A glass lifter keeps its vacuum inside its steel frame tubes, and valves, switches and plugs have to screw into those tubes. Design the port that takes them. The tube's wall is 3 mm steel, flat, with an 18 mm hole. Every fitting has a G1/4 thread 8 mm long and seals with a ring under its hexagon, 17 to 22 mm across flats.

The port must hold -70 kPa without leaking, pass air into the tube, and survive fittings being changed on site over the years. Eight go on each machine, so 2,400 a year.

A 3 mm wall gives a G1/4 thread little more than two turns, so the port needs a body of its own. It is turned from S355 bar, which welds to the tube, in one chucking: outside, thread and sealing face, then parted off. Cutting the face with the thread keeps the two square, which the sealing ring depends on.

A spigot of 17.8 mm, 3 mm long, drops into the tube's hole and centres the boss for welding. Above it the body is 22 mm across and sits on the tube with a 2 mm shoulder all round. That leaves 4.4 mm of wall outside the thread and a ring-shaped face for the seal.

The body stands 12 mm proud. An 8 mm stud therefore grips wholly outside the tube wall, away from the weld's root. The thread runs right through, 15 mm, so it is also the airway.

The part in build123d (millimetres):

```python
"""Port boss, drawn spigot up: the sealing face is z = 0, and the tube's outer face lies at z = 12."""

from build123d import *

G14 = (13.157, 1.337, 11.8)
TUBE_WALL = 3
PORT_D, PORT_L, PORT_HOLE = 22, 12, 18
CUT = Mode.SUBTRACT


def outline(*corners):
    """A sketch through corners (x, y), or (x, y, r) where the corner is rounded."""
    with BuildSketch() as shape:
        with BuildLine():
            Polyline(*[c[:2] for c in corners], close=True)
        make_face()
        for x, y, r in (c for c in corners if len(c) == 3):
            fillet(shape.vertices().sort_by_distance((x, y, 0))[0], r)
    return shape.sketch


def spun(*profile, mode=Mode.ADD):
    """Revolves corners (diameter, z) about Z."""
    revolve(Plane.XZ * outline(*[(c[0] / 2, *c[1:]) for c in profile]), Axis.Z, mode=mode)


def rod(d, z0, z1, at=((0, 0),), on=Plane.XY, mode=Mode.ADD):
    with BuildSketch(on.offset(z0)) as circles:
        with Locations(*at):
            Circle(d / 2)
    extrude(circles.sketch, z1 - z0, mode=mode)


def bore(d, z0, z1, at=((0, 0),), on=Plane.XY):
    rod(d, z0, z1, at, on, CUT)


PORT_PROFILE = [(PORT_HOLE - 1.2, PORT_L + TUBE_WALL), (PORT_HOLE - 0.2, PORT_L + TUBE_WALL - 0.5), (PORT_HOLE - 0.2, PORT_L), (PORT_D, PORT_L), (PORT_D, 0)]

with BuildPart() as boss:
    spun((0, PORT_PROFILE[0][1]), *PORT_PROFILE, (0, 0))
    bore(G14[0], 0, PORT_L + TUBE_WALL)

result = boss.part
```
